Under the floor of a pool cleaner, a valve must stay shut while the pump draws at 3 kPa from inside, and fall open by the weight of the water when the machine is lifted out. It closes an opening of 30 by 50 mm in a floor 4 mm thick, crossed in the middle by a 3 mm bar parallel to the short side. Two 4 mm holes for fixing lie 16.5 mm to one side of the opening's centre and 33 mm either way along it. The pool floor is 14 mm below; the water is chlorinated, and 60,000 valves are needed a year.

One piece of moulded EPDM does all of it: seal, hinge and fixing. EPDM stands chlorinated water and stays supple.

The leaf is 1.5 mm thick, thin enough to hang open under a little water. It laps the opening by 2.5 mm at its free edge and 3 mm at its ends. Suction pulls it up against the floor, and the bar cuts the span that it must bridge from 30 to 23.5 mm.

Along the hinge side a spine 3 mm thick keeps the edge flat between the fixings. Two studs with barbs of 5.2 mm snap through the 4 mm holes and need no screws. The barbs are soft enough to strip out of a plain two-part mould.

The part in build123d (millimetres):

```python
"""Drain flap, drawn upside down: z = 0 is the floor's underside, and the studs, which point up in use, run toward -z."""

import math
from build123d import *

THICK = 4
DRAIN_W = 30
DRAIN_L = 50
DRAIN_FLAP_T = 1.5
STUD_D = 4


def box(x0, x1, y0, y1, radius=0):
    return [(x0, y0, radius), (x1, y0, radius), (x1, y1, radius), (x0, y1, radius)]


def moved_in(points, inset, closed=True):
    """Corners moved to the left of their way, which is inward on an anticlockwise outline."""
    spots, out = [Vector(p[0], p[1]) for p in points], []
    for k, spot in enumerate(spots):
        ways = [(b - a).normalized() for a, b, real in ((spots[k - 1], spot, k > 0), (spot, spots[(k + 1) % len(spots)], k < len(spots) - 1)) if closed or real]
        left = [Vector(-way.Y, way.X) for way in ways]
        out.append(spot + (left[0] + left[-1]) * (inset / (1 + left[0].dot(left[-1]))))
    return out


def outline(points, plane=Plane.XY, inset=0):
    """A sketch through corners (x, y, corner radius), drawn in by inset."""
    if sum(a[0] * b[1] - b[0] * a[1] for a, b in zip(points, points[1:] + points[:1])) < 0:
        points = points[::-1]
    spots, corners = moved_in(points, inset), []
    for k, spot in enumerate(spots):
        come, go = (spot - spots[k - 1]).normalized(), (spots[(k + 1) % len(spots)] - spot).normalized()
        turn = math.atan2(come.cross(go).Z, come.dot(go))
        radius = max(points[k][2] - inset * math.copysign(1, turn), 0.3) if points[k][2:] and points[k][2] else 0
        back = radius * math.tan(abs(turn) / 2)
        corners.append((spot - come * back, come, spot + go * back))
    edges = []
    for (start, come, end), following in zip(corners, corners[1:] + corners[:1]):
        if start != end:
            edges.append(Edge.make_tangent_arc(start, come, end))
        edges.append(Edge.make_line(end, following[0]))
    return plane * Face(Wire(edges))


def turned(points):
    return Solid.revolve(outline(points, Plane.XZ), 360, Axis.Z)


def studs(width, length):
    """Where a flap's two studs lie, from the middle of the opening that it shuts."""
    return [(-width / 2 - 1.5, side * (length / 2 + 8)) for side in (-1, 1)]


width = DRAIN_W
length = DRAIN_L
thickness = DRAIN_FLAP_T
floor = THICK

x, r = studs(width, length)[0][0], STUD_D / 2
with BuildPart() as leaf:
    extrude(outline(box(x - 2.5, width / 2 + 2.5, -length / 2 - 3, length / 2 + 3, 2)), thickness)
    extrude(outline(box(x - 2.6, x + 2.8, -length / 2 - 12, length / 2 + 12, 2)), 3)
    with Locations(*studs(width, length)):
        add(turned([(0, 0), (r, 0), (r, -floor), (r + 0.6, -floor), (r + 0.6, -floor - 0.4), (r - 0.8, -floor - 3), (0, -floor - 3)]))

result = leaf.part
```
